An angle sensor reads a magnet on the end of a rover's leg shaft. This piece carries its circuit board on the back of the gearbox and keeps the shaft's bearing in its seat. 20 a year.

Datum: shaft axis, gearbox back face z = 0, z away from the gearbox.

- Bearing: 16 outside, flush with the back face. Its inner ring, 10.6 across, turns.
- Shaft end with its circlip: sweeps 14 mm across, out to z = 3.
- Magnet: 5 across, face at z = 4. The board's face must stand 1.5 to 2.5 mm from it.
- Board: 32 × 14, holes at x = ±12.5.
- Gearbox: pilot holes for 2.2 mm tapping screws at the same two places.
- Inside the body, down to −40 °C. It must not disturb the magnet's field.

The height follows from the magnet: 4 mm to its face and 2 mm for chip and air make 6. A flat ABS print holds that well and is invisible to the field.

A ring surrounds the shaft end. Its bore is 15.2, which clears the turning circlip by 0.6 all round yet overlaps the bearing's outer ring by 0.4, its chamfer included. The bearing cannot creep out, and its inner ring is left free. The ring's wall is 2 mm.

Two arms, 7 wide, reach out to the board's full 32 mm and support it at its holes. The holes are 2.5 mm, so one pair of long tapping screws passes through board and spacer into the gearbox and clamps both. The piece is the same on both faces and can't be fitted wrong way up.

CAD program (CadQuery, mm):

```python
"""Sensor spacer."""

import cadquery as cq

B688 = (8, 16, 5, 10.6)
SMALL_CLEAR = 2.5
SPACER_H = 6
ANGLE_BOARD = (32, 14, 1.6)
ANGLE_SCREWS = ((-12.5, 0), (12.5, 0))

ring = cq.Workplane("XY").circle(B688[1] / 2 + 1.6).extrude(SPACER_H)
ears = cq.Workplane("XY").slot2D(ANGLE_BOARD[0], 7).extrude(SPACER_H)
bore = cq.Workplane("XY").circle(B688[1] / 2 - 0.4).extrude(SPACER_H)
screws = (
    cq.Workplane("XY")
    .pushPoints(ANGLE_SCREWS)
    .circle(SMALL_CLEAR / 2)
    .extrude(SPACER_H)
)

spacer = ring.union(ears).cut(bore).cut(screws)

result = spacer
```
